The inner section of a lift mast stands on a foot piece that carries the free-lift cylinder and hangs on the two main chains.

Datum: x from the load axle, forward to the forks; y from the centreline; z from the piece's underside.

- The rails' back flanges have their rear faces at x = 31, |y| = 204 to 282.
- The cylinder, 95 mm in diameter, stands at x = 70, y = 0. It pushes down with 56 kN, 80 at relief pressure. Its base has a central M12 thread.
- Chain anchors with M16 studs pull up at x = -8, y = ±250, with 15 kN each.
- A hose clamp with two M8 screws fits the rear face at y = 0, z = 15 and 45.
- Fixed parts of the mast lie behind x = -40. Two fixed cylinder heads, which the piece passes on its way up, begin at |y| = 270 and reach forward to x = 25.

Output is 100 a year.

This is a beam across two rails with a heavy load in the middle, so I use a thick plate: 60 mm S355, flame cut and welded to the back flanges. Its ends lie at |y| = 264, since at 270 they would touch the cylinder heads on the way up. That leaves 6 mm to each head, and 5 mm of plate outside the chain holes.

The beam lies behind the rails, from x = -36 to 31. A tongue reaches forward between them to x = 125 and puts material under the whole cylinder base. The weakest section is beside the tongue, at y = 70, where the plate is 67 mm wide. There 28 kN x 173 mm / (67 x 60² / 6) = 120 MPa, and 172 at relief pressure. The cylinder stands ahead of the beam's middle and adds some twist.

The chain holes, 17.5 mm, lie beside the rail webs, so the chains' pull hardly bends the plate. A 13.5 mm hole takes the cylinder's screw from below. The clamp's two M8 threads are tapped 15 deep in the rear face.

CAD program (OpenSCAD, mm):

```openscad
// Inner sole.

$fn = 96;

RAIL_X = 100;
TRACK = 108;
FLANGE_T = 15;
RAIL_D = TRACK + 2 * FLANGE_T;
RAIL_BACK = RAIL_X - RAIL_D / 2;
TIE_BACK = -36;
TIE_END = 264;  // 6 clear of the fixed cylinder heads
SOLE_T = 60;
CLAMP_SCREWS = [15, 45];
FREE_X = 70;
SHEAVE_R = 57;
CHAIN_AT = [-65, 250];
M8_PITCH = 1.25;
M8_CORE = 6.8;
M12_CLEAR = 13.5;
M16_CLEAR = 17.5;
eps = 0.01;

chain = [CHAIN_AT[0] + SHEAVE_R, CHAIN_AT[1]];

function xy(c) = [c[0], c[1]];
function unit(v) = v / norm(v);

// The arc of radius r that rounds corner p between its neighbours a and b.
function corner_arc(a, p, b, r) =
    let (
        u = unit(a - p),
        v = unit(b - p),
        half = acos(u * v) / 2,
        centre = p + unit(u + v) * r / sin(half),
        first = p + u * r / tan(half) - centre,
        last = p + v * r / tan(half) - centre,
        start = atan2(first[1], first[0]),
        sweep = sign(cross(first, last)) * (180 - 2 * half),
        n = ceil($fn * abs(sweep) / 360)
    )
    [for (i = [0:n]) centre + r * [cos(start + sweep * i / n), sin(start + sweep * i / n)]];

// A closed outline of corners [x, y, r]; r = 0 leaves a corner sharp.
module outline(corners) {
    n = len(corners);
    polygon([
        for (k = [0:n - 1])
            let (
                c = corners[k],
                before = xy(corners[(k + n - 1) % n]),
                after = xy(corners[(k + 1) % n])
            )
            each (c[2] > 0 ? corner_arc(before, xy(c), after, c[2]) : [xy(c)])
    ]);
}

// An outline that is symmetric about y = 0, from its half.
function mirrored(corners) = concat(
    corners,
    [for (k = [len(corners) - 1:-1:0]) [corners[k][0], -corners[k][1], corners[k][2]]]
);

// A blind thread up along z, and its core hole three pitches deeper, with the drill's point.
module tapped(d, depth, core, pitch) {
    core_depth = depth + 3 * pitch;
    rotate_extrude()
        polygon([
            [0, -eps],
            [d / 2, -eps],
            [d / 2, depth],
            [core / 2, depth],
            [core / 2, core_depth],
            [0, core_depth + 0.3 * core]
        ]);
}

module inner_sole() {
    difference() {
        linear_extrude(SOLE_T)
            outline(mirrored([
                [TIE_BACK, TIE_END, 15],
                [RAIL_BACK, TIE_END, 0],
                [RAIL_BACK, 70, 10],
                [FREE_X + 55, 55, 40]
            ]));

        for (s = [-1, 1])
            translate([chain[0], s * chain[1], -eps])
                cylinder(d = M16_CLEAR, h = SOLE_T + 2 * eps);

        translate([FREE_X, 0, -eps])
            cylinder(d = M12_CLEAR, h = SOLE_T + 2 * eps);

        for (z = CLAMP_SCREWS)
            translate([TIE_BACK, 0, z])
                rotate([0, 90, 0])
                    tapped(8, 15, M8_CORE, M8_PITCH);
    }
}

inner_sole();
```
